Fibre ports are ruined by dust, so every module ships with both of its ports closed by one removable piece. We need 50,000 a year.

The datum is the ports' front face, midway between their axes. The two ports are 6.25 mm apart, 4.8 mm square at the mouth and narrowing evenly to 4.69 at their ends, 12 mm deep. Grooves for the connector's lever run along each roof to a depth of 10.2 mm, and dust can travel along them. From 9.1 mm deep, a Ø2.9 optical barrel stands in the middle of each port, and its front end must not be pressed on. The face round the ports is 17 mm wide. The piece has to hold by itself, come out with two fingers and leave no crumbs.

Rubber can both seal and grip, so the plug is one EPDM moulding, parted along its middle, with a slide that cores the ends of its prongs.

Two prongs, 4.6 mm square and 11.5 long, slip in without rubbing. Only a bead near the end of each touches the port. At 5.1 mm square in an opening of about 4.7, it is squeezed by 0.2 on every side. It sits 10.2 to 11.0 mm deep, just behind the lever's groove, because a seal further forward would leave that path open.

A bore, 3.6 mm wide and 6 deep, lets each prong pass round the barrel without pressing on its front end. A bore of 3 mm would be too tight: the squeeze of 0.2 on every side of the bead would close it to about 2.6 mm, and the prong would then push against the front end of the Ø2.9 barrel. The bore of 3.6 mm keeps about 3.2 mm when squeezed, which clears the barrel by 0.15 all round. It leaves a wall of 0.5 mm in the prong, and 0.2 at the chamfered tip.

Outside, a flange 14.2 x 7 mm stops against the ports' face. A narrower neck and a wider knob behind it give two fingers a hold. The outer edges are rounded to 0.6.

CAD program (FreeCAD, mm):

```python
"""Dust plug."""

import FreeCAD as App
import Part
from FreeCAD import Vector

LC_PITCH = 6.25
PORTS = [(LC_PITCH / 2, 0), (-LC_PITCH / 2, 0)]  # transmit, receive
PLUG_FLANGE, PLUG_NECK, PLUG_KNOB = (3.9, 14.2, 7), (8, 7, 3.6), (3.1, 9.6, 6.2)
PLUG_R = 0.6
PRONG_SIZE, PRONG_LENGTH, PRONG_BORE, PRONG_DEPTH = 4.6, 11.5, 3.6, 6  # the bore clears the barrel with the bead squeezed
BEAD_X, BEAD_SIZE, BEAD_W = 10.6, 5.1, 0.8  # seals the bay behind its lever groove


def rounded_bar(x, y, z, length, size):
    """Square bar along X, centred on (y, z), with its long edges rounded."""
    bar = Part.makeBox(length, size, size, Vector(x, y - size / 2, z - size / 2))
    long_edges = [
        e for e in bar.Edges if abs(e.Vertexes[0].X - e.Vertexes[-1].X) > length / 2
    ]
    return bar.makeFillet(0.5, long_edges)


def edges_at(shape, x):
    """Edges that lie in the plane at x."""
    return [e for e in shape.Edges if all(abs(v.X - x) < 1e-5 for v in e.Vertexes)]


blocks = []
x = 0
for length, width, height in (PLUG_FLANGE, PLUG_NECK, PLUG_KNOB):
    x -= length
    blocks.append(
        Part.makeBox(length, width, height, Vector(x, -width / 2, -height / 2))
    )
plug = blocks[0].fuse(blocks[1]).fuse(blocks[2]).removeSplitter()
plug = plug.makeFillet(PLUG_R, [e for e in plug.Edges if e.CenterOfMass.x < -0.01])

prongs = []
beads = []
bores = []
for y, z in PORTS:
    prong = rounded_bar(0, y, z, PRONG_LENGTH, PRONG_SIZE)
    prongs.append(prong.makeChamfer(0.3, edges_at(prong, PRONG_LENGTH)))

    bead = rounded_bar(BEAD_X - BEAD_W / 2, y, z, BEAD_W, BEAD_SIZE)
    bead_ends = edges_at(bead, BEAD_X - BEAD_W / 2) + edges_at(bead, BEAD_X + BEAD_W / 2)
    beads.append(bead.makeChamfer(0.2, bead_ends))

    bores.append(
        Part.makeCylinder(
            PRONG_BORE / 2,
            PRONG_DEPTH,
            Vector(PRONG_LENGTH - PRONG_DEPTH, y, z),
            Vector(1, 0, 0),
        )
    )

result = plug
for shape in prongs + beads:
    result = result.fuse(shape)
for bore in bores:
    result = result.cut(bore)
result = result.removeSplitter()
Part.show(result)
```
